Design the turning output flange of a robot gear, which is also the inner ring of its crossed roller bearing. Heights count from the face that the link bolts to.

- Link at 0: eight M6 on a 32 mm circle, a 14 mm spigot 5 long, a 39.5 x 1 O-ring.
- Lip seal: 45 mm shaft size, from 0.8 to 5.8.
- Rollers: 3.5 mm, on a 50 mm circle at 9.5, axes at ±45°. The outer ring's bore is 50.5 mm.
- Gear cup: its 32 mm boss seats at 12. Eight M5 on a 24 mm circle, 22.5° from the M6, reach 6 mm in. Four 3 mm dowels on 18.6 mm, in line with M6 screws, reach 5.1 mm in. A 13.99 mm centring spigot enters 3 mm. Outside the boss, the cup's flexing floor starts at 14.65.

Loads: 172 N m from the cup, 91 N m of tilt, 3 kN axially. 60 rpm, greased. 5,000 a year.

The rollers need a hard track and the screws need threads in softer steel. 100Cr6 gives both: forged, turned, drilled and tapped, then induction hardened and ground only on the track and the seal journal.

The rim is 49.5 mm across, 0.5 mm clear of the outer ring all round. The V track has flanks at 45° and a small relief at its bottom, so that the grinding wheel need not cut a sharp corner. The 45 mm journal ends in a step just behind the seal.

The M6 threads go right through. The M5 are tapped 7.5 mm deep, with 1.2 mm of wall to the M6. The dowel holes are blind at 5.5 mm, so a dowel cannot drop through. One 14 H7 bore centres both link and cup.

Round the seat the rim rises 1.5 mm to back the track, and stays 1.15 mm below the cup's floor. The O-ring groove is 0.75 mm deep for the 1 mm cord.

The model, in OpenSCAD:

```openscad
// Output ring. Inner bearing ring and output flange. Origin: the output face.
//
// The levels named _Z count from the input face of the gear's housing flange, 38 mm above that origin.

$fn = 96;
eps = 0.01;

EDGE = 0.5;  // chamfer of outer edges
LEAD = 0.3;  // lead-in of spigots and seats
DRILL_POINT = 140;
M5 = [5, 0.8];  // diameter, pitch
M6 = [6, 1.0];
ROLLER_Z = -28.5;  // plane of the rollers, where the outer V is split
ROLLER_PCD = 50;
ROLLER_D = 3.5;
TRACK = ROLLER_D / sqrt(2);  // from a roller's centre to the corners of the V tracks; the grade of the rollers sets the preload
RING_GAP = 0.5;  // between inner and outer ring
RELIEF_W = RING_GAP;  // groove at the bottom of each V; inner and outer flanks lie square opposite each other
RELIEF_DEPTH = 0.1;
INNER_RIM_D = ROLLER_PCD - RING_GAP;
NOSE_Z = -37.5;
SEAL_ID = 45;
SEAL_W = 5;
SEAL_SEAT_L = SEAL_W + 0.3;  // depth of the seal's seat in the outer ring; the seal is pressed home on its floor
OUTPUT_Z = -38;
OUTPUT_BORE_D = 14;  // H7
OUTPUT_PCD = 32;
OUTPUT_HOLES = 8;  // M6, through: the next link's screws take thread sealant, and its face shuts the bore
OUTPUT_GROOVE_ID = 39.5;  // takes the next link's O-ring 39.5 x 1
OUTPUT_GROOVE_W = 1.5;
OUTPUT_GROOVE_DEPTH = 0.75;
SEAT_Z = -26;  // face under the cup
SEAT_D = 39.5;
RIM_H = 1.5;
CUP_TAP_DEPTH = 7.5;
CUP_DRILL_DEPTH = 9;
CUP_SCREW_PCD = 24;
CUP_SCREWS = 8;
CUP_SCREW_ANGLE = 22.5;
DOWEL_D = 3;  // m6, pressed into H7 holes that are reamed through cup and output ring together
DOWEL_PCD = 18.6;
DOWELS = 4;  // with the screws' friction they carry the momentary torque
DOWEL_HOLE_DEPTH = 5.5;  // its floor and the clamp plate shut the dowel in
OUTPUT_SEAT_H = SEAT_Z - OUTPUT_Z;
OUTPUT_TRACK_H = ROLLER_Z - OUTPUT_Z;
SEAL_Z = NOSE_Z + SEAL_SEAT_L - SEAL_W;
OUTPUT_STEP_H = SEAL_Z + SEAL_W - OUTPUT_Z + LEAD;

// Children evenly spaced on a pitch circle.
module polar(pcd, count, start = 0) {
    for (i = [0 : count - 1])
        rotate([0, 0, start + i * 360 / count])
            translate([pcd / 2, 0, 0])
                children();
}

// A blind hole with the drill's point, its mouth at the origin.
module drilled(d, depth) {
    point = d / 2 / tan(DRILL_POINT / 2);
    rotate_extrude()
        polygon([[0, eps], [d / 2, eps], [d / 2, -depth], [0, -(depth + point)]]);
}

// A blind thread and the core hole beyond it.
module tapped(screw, tap_depth, drill_depth) {
    drilled(screw[0] - screw[1], drill_depth);
    translate([0, 0, -tap_depth])
        cylinder(d = screw[0], h = tap_depth + eps);
}

// The inner V with its relief, from the output side to the cup's side.
function inner_track() =
    let (
        apex = ROLLER_PCD / 2 - TRACK,
        rim = INNER_RIM_D / 2,
        flank = [[rim, rim - apex], [apex + RELIEF_W / 2, RELIEF_W / 2], [apex - RELIEF_DEPTH, RELIEF_W / 2]]
    )
    concat(
        [for (p = flank) [p[0], OUTPUT_TRACK_H - p[1]]],
        [for (i = [len(flank) - 1 : -1 : 0]) [flank[i][0], OUTPUT_TRACK_H + flank[i][1]]]
    );

// Half section (r, z) of the turned ring.
module output_ring_section() {
    bore = OUTPUT_BORE_D / 2;
    journal = SEAL_ID / 2;
    rim = INNER_RIM_D / 2;
    groove = OUTPUT_GROOVE_ID / 2;
    top = OUTPUT_SEAT_H + RIM_H;
    polygon(concat(
        [
            [bore, EDGE], [bore + EDGE, 0],
            [groove, 0], [groove, OUTPUT_GROOVE_DEPTH],
            [groove + OUTPUT_GROOVE_W, OUTPUT_GROOVE_DEPTH], [groove + OUTPUT_GROOVE_W, 0],
            [journal - LEAD, 0], [journal, 2 * LEAD],
            [journal, OUTPUT_STEP_H], [rim, OUTPUT_STEP_H]
        ],
        inner_track(),
        [
            [rim, top - LEAD], [rim - LEAD, top],
            [SEAT_D / 2 + RIM_H, top], [SEAT_D / 2, OUTPUT_SEAT_H],
            [bore + LEAD, OUTPUT_SEAT_H], [bore, OUTPUT_SEAT_H - LEAD]
        ]
    ));
}

difference() {
    rotate_extrude()
        output_ring_section();
    polar(OUTPUT_PCD, OUTPUT_HOLES)
        translate([0, 0, -eps])
            cylinder(d = M6[0], h = OUTPUT_SEAT_H + 2 * eps);
    translate([0, 0, OUTPUT_SEAT_H]) {
        polar(CUP_SCREW_PCD, CUP_SCREWS, CUP_SCREW_ANGLE)
            tapped(M5, CUP_TAP_DEPTH, CUP_DRILL_DEPTH);
        polar(DOWEL_PCD, DOWELS)
            drilled(DOWEL_D, DOWEL_HOLE_DEPTH);
    }
}
```
